Two electronics trays, one above the other, are screwed from the rear to a support on each side of a robot's steel frame. Design that support; left and right make 1,200 a year.

Datum: the inner face of the frame's side web, in the plane of the tray's front face, at the height of the lowest tray screw.
- M4 tray screws: 45 mm inboard, at heights 0, 182, 223 and 405 mm.
- The tray's edge is 37 mm inboard.
- M4 screws through the web: 18 mm behind the plane, at 12.5, 202.5 and 392.5 mm.
- Heads of other screws stand out of the tray's front, 43 mm or more inboard, at heights 45 to 160 and 235 to 389 mm.
- Cables climb the web from 60 mm behind the plane.

The trays weigh 3.5 kg together. Allow 50 N on each side for bumps. Nobody can hold a nut in there.

Nuts can't be held, so every screw needs a captive thread. I fold an angle from 2 mm aluminium sheet, cut by laser, with seven 5.4 mm holes for M4 clinch nuts: four in the leg behind which the trays sit, three in the lip on the web.

The lip reaches 28 mm behind the tray plane, 10 mm past its screws and well short of the cables. The other leg reaches 54 mm inboard, 9 mm past the tray screws. A full leg would foul the screw heads on the tray, so I cut it back to 34 mm between the fixings. That leaves four fingers, 18 mm high at the two middle fixings, and the heads lie free between them.

The rail is 425 mm long. Both hole patterns are symmetrical about its middle, so the same part turned over fits the other side. The 50 N is spread over three screws in the web.

The model, in build123d:

```python
"""Tray rail, as it fits on the left: x looks outward to the web, y to the rear, z up.

The origin lies at the rail's mid-height, 202.5 mm above the brief's datum. SPINE_X, TRAY_Y, TRAY_HALF, TRAY_FIX_X and
the heights in RAIL_Z and TRAY_FIX_Z are measured from the robot's origin, on the floor between its drive wheels.
"""

from math import cos, radians, sin, tan
from build123d import *

SHEET, BEND_R = 2, 2  # all folded metal
SPINE_X = 178
TRAY_Y = -40
TRAY_HALF = 141
RAIL_Z, RAIL_LIP, RAIL_FINGER, RAIL_PITCH, TRAY_FIX_X, TRAY_FIX_Z = (345, 770), 28, 18, 190, 133, (355, 537, 578, 760)
CLINCH = {3: (4.2, 6.3, 1.5), 4: (5.4, 7.9, 2), 6: (8.7, 11, 4)}  # self-clinching nuts: hole, body, height


def leaning(origin, degrees_back, out):
    """The plane of a face that looks along y (out is 1 or -1) and leans back; its own y runs up the face."""
    return Plane(origin, (-out, 0, 0), (0, out * cos(radians(degrees_back)), sin(radians(degrees_back))))


ASTERN = leaning((0, 0, 0), 0, 1)
SIDES = (1, -1)
UP = Vector(0, 0, 1)


def outline(corners, plane=Plane.XY):
    """A face through corners (u, v) or (u, v, radius); a list among them is a spline."""
    ends = [(Vector(*c[0]), Vector(*c[-1])) if isinstance(c, list) else (Vector(*c[:2]),) * 2 for c in corners]
    runs = []
    for i, c in enumerate(corners):
        if isinstance(c, list):
            runs.append((*ends[i], Edge.make_spline([Vector(*p) for p in c])))
        elif len(c) > 2 and c[2]:
            p = ends[i][0]
            a, b = (ends[i - 1][1] - p).normalized(), (ends[(i + 1) % len(ends)][0] - p).normalized()
            half = radians(a.get_angle(b)) / 2
            start, end = p + a * (c[2] / tan(half)), p + b * (c[2] / tan(half))
            runs.append((start, end, Edge.make_three_point_arc(start, p + (a + b).normalized() * (c[2] / sin(half) - c[2]), end)))
        else:
            runs.append((*ends[i], None))
    edges = []
    for (_, end, edge), (start, _, _) in zip(runs, runs[1:] + runs[:1]):
        edges += [edge] * bool(edge) + ([Edge.make_line(end, start)] if (end - start).length > 1e-4 else [])
    face = Face(Wire(edges))
    return plane * (face if face.normal_at().Z > 0 else -face)


def both(half):
    """Corners with their mirror images about u = 0."""
    flip = lambda c: [flip(p) for p in c[::-1]] if isinstance(c, list) else (-c[0], *c[1:])
    return half + [flip(c) for c in half[::-1]]


def oblong(width, height, radius, plane=Plane.XY):
    return outline(both([(width / 2, -height / 2, radius), (width / 2, height / 2, radius)]), plane)


def prism(face, low=-700, high=700):
    return Solid.extrude(face.translate(face.normal_at() * low), face.normal_at() * (high - low))


def shifted(corners, wall):
    """An open chain of corners, moved a wall to its left."""
    points = [Vector(*c[:2]) for c in corners]
    lefts = [UP.cross(b - a).normalized() for a, b in zip(points, points[1:])]
    moves = [lefts[0], *((a + b) / (1 + a.dot(b)) for a, b in zip(lefts, lefts[1:])), lefts[-1]]
    return [(p.X + m.X * wall, p.Y + m.Y * wall, *c[2:]) for p, m, c in zip(points, moves, corners)]


def pairs(*points):
    return [(side * x, *rest) for x, *rest in points for side in SIDES]


def above(points, z):
    return [Pos(x, y, z) for x, y in points]


def within(frames, places):
    return [frame * place for frame in frames for place in places]


TRAY = leaning((0, TRAY_Y + SHEET, 0), 0, 1)
RAILS = [Location((side * SPINE_X, TRAY_Y, sum(RAIL_Z) / 2), (0, 90 - 90 * side, 0)) for side in SIDES]
RAIL_HOLES = [Location((SHEET, RAIL_LIP - 10, k * RAIL_PITCH), (0, 90, 0)) for k in (-1, 0, 1)]
COMPUTER_TRAY_SCREWS, TRAY_SCREWS = (within([TRAY.location], above(pairs(*((TRAY_FIX_X, z) for z in heights)), 0)) for heights in (TRAY_FIX_Z[:2], TRAY_FIX_Z[2:]))


def drill(places, d, depth=8):
    with Locations(*places):
        Hole(d / 2, depth)


def pad(width, length, radius, low, high, mode=Mode.ADD):
    add(prism(oblong(width, length, radius), low, high), mode=mode)


def fold(corners, plane, low, high):
    """Folded sheet: the corners run along one face, and the metal lies to their left."""
    points = [Vector(*c) for c in corners]
    lefts = [(b - a).cross(c - b).Z > 0 for a, b, c in zip(points, points[1:], points[2:])]
    face = lambda run, flip: [run[0], *((*c, BEND_R + SHEET * (left != flip)) for c, left in zip(run[1:], lefts)), run[-1]]
    add(prism(outline(face(corners, False) + face(shifted(corners, SHEET), True)[::-1], plane), low, high))


half, reach = (RAIL_Z[1] - RAIL_Z[0]) / 2, SPINE_X - TRAY_FIX_X + RAIL_FINGER / 2
fingers = [z - sum(RAIL_Z) / 2 for z in TRAY_FIX_Z]
with BuildPart() as rail:
    fold([(-reach, -SHEET), (0, -SHEET), (0, RAIL_LIP)], Plane.XY, -half, half)
    for low, high in zip(fingers, fingers[1:]):
        with Locations(ASTERN.location * Pos(reach, (low + high) / 2)):
            pad(2 * (reach - SPINE_X + TRAY_HALF + 3), high - low - RAIL_FINGER, 4, -4, 4, Mode.SUBTRACT)
    drill(within([RAILS[0].inverse()], COMPUTER_TRAY_SCREWS + TRAY_SCREWS) + RAIL_HOLES, CLINCH[4][0], 6)

result = rail.part
```
